- The foot at the end of a drone's front leg: it grips the ground and softens landings.
- The leg ends 4.8 mm above the floor in a flat face of 4.6 x 7.6 mm with 1.3 mm corners. The face's centre is 10.2 mm from the motor's axis, with the short side pointing away from the motor.
- In the middle of the face is a hole of 2.6 x 3.4 mm. After 1.5 mm it widens to 4.0 mm along its longer side, which leaves a ledge at each end.
- The drone weighs 235 g. A crooked landing can put all of it, 2.3 N, on one tip.
- It must go on by hand and not fall off in grass.
- Outdoors, on stone, grass and sand.
- 200,000 a year.

A soft tip that is pushed in by hand and stays there suggests a rubber-like plug with barbs. I choose TPE, because it can be injection moulded in a short cycle.

The block continues the leg's outline of 4.6 x 7.6 mm and narrows to 4.0 x 6.8 mm at the floor, with a 0.6 mm radius round the sole so that it doesn't catch. About 15 mm² stays flat. Under 2.3 N that is 0.15 MPa, which is little for this material.

The plug's neck is 3.64 mm wide in the 3.4 mm hole, so it grips by 0.12 mm a side. Above the ledge, barbs stand out another 0.25 mm a side and hook behind it. The plug's end tapers to about 3 mm, narrower than the hole, so it finds its own way in.

The part in build123d (millimetres):

```python
"""Leg tip. Rubber tip with a barbed plug that is pushed into the leg; z = 0 is the floor, x points away from the motor."""

import math
from build123d import *

WALL = 1.0
DRAFT = 1.0
LEAD_IN = 0.3


def lean(height, draft=DRAFT):
    return abs(height) * math.tan(math.radians(draft))


def inward(corners):
    """For each corner of an anticlockwise outline, the shift that moves both its sides in by 1."""
    shifts = []
    for before, here, after in zip(corners[-1:] + corners[:-1], corners, corners[1:] + corners[:1]):
        a, b = (Vector(q[1] - p[1], p[0] - q[0]).normalized() * -1 for p, q in ((before, here), (here, after)))
        shifts.append((a + b) / (1 + a.dot(b)))
    return shifts


def outline(corners, r=0):
    """A face through anticlockwise corners (x, y) or (x, y, radius)."""
    edges, ends = [], []
    for before, here, after in zip(corners[-1:] + corners[:-1], corners, corners[1:] + corners[:1]):
        p, radius = Vector(here[:2]), here[2] if len(here) > 2 else r
        a, b = (Vector(before[:2]) - p).normalized(), (Vector(after[:2]) - p).normalized()
        half = math.radians(a.get_angle(b)) / 2
        ends.append((p + a * radius / math.tan(half), p + b * radius / math.tan(half)))
        if radius:
            edges.append(Edge.make_three_point_arc(ends[-1][0], p + (a + b).normalized() * radius * (1 / math.sin(half) - 1), ends[-1][1]))
        edges.append(None)
    lines = iter(Edge.make_line(a[1], b[0]) for a, b in zip(ends, ends[1:] + ends[:1]))
    return Face(Wire([e or next(lines) for e in edges]))


def shrunk(corners, by):
    return [(p[0] + s.X * by, p[1] + s.Y * by, *p[2:]) for p, s in zip(corners, inward(corners))]


def prism(corners, z0, z1, r=0, draft=DRAFT, on=Plane.XY):
    """An outline at z0, drawn to z1 and narrowing on the way."""
    if not draft:
        return Solid.extrude(on.offset(z0) * outline(corners, r), on.z_dir * (z1 - z0))
    far = shrunk(corners, math.copysign(lean(z1 - z0, abs(draft)), draft))
    return Solid.make_loft([(on.offset(z) * outline(c, r)).outer_wire() for c, z in ((corners, z0), (far, z1))], ruled=True)


def symmetric(corners):
    """A whole outline from the corners on its positive side, listed upward; the other side mirrors them."""
    return list(corners) + [(-p[0], *p[1:]) for p in corners[::-1]]


SIDE = Plane.YZ  # outlines in y and z; its depth is x
LEG_TIP_H = 4.8
PLUG_GRIP, BARB = 0.12, 0.25  # rubber plugs stand so much proud of their holes, a side, and their barbs so much more
LEG_HOLLOW = (2.2, 2)
LEG_LEDGE = (0.3, 1.5)
LEG_END = (7.9, 12.5, 3.8)
LEG_SOLE = (8.2, 12.2, 3.4)

(a, b, w), (c, d, v) = LEG_END, LEG_SOLE
with BuildPart() as part:
    for z, (x0, x1, half) in ((0, (c, d, v)), (LEG_TIP_H, (a, b, w))):
        with BuildSketch(Plane.XY.offset(z)):
            with Locations(((x0 + x1) / 2, 0)):
                RectangleRounded(x1 - x0, 2 * half, 1.3)
    loft(ruled=True)
    fillet(part.edges().group_by(Axis.Z)[0], 0.6)
    # the plug
    neck, ledge = LEG_HOLLOW[1] - LEG_LEDGE[0] + PLUG_GRIP, LEG_TIP_H + LEG_LEDGE[1] + 0.1
    plug = [(neck, LEG_TIP_H), (neck, ledge), (neck + BARB, ledge), (neck + BARB, ledge + 0.4), (neck - LEAD_IN, ledge + 1.4)]
    add(prism(symmetric(plug), a + WALL + 0.05, b - WALL - 0.05, draft=0, on=SIDE))

result = part.part
```
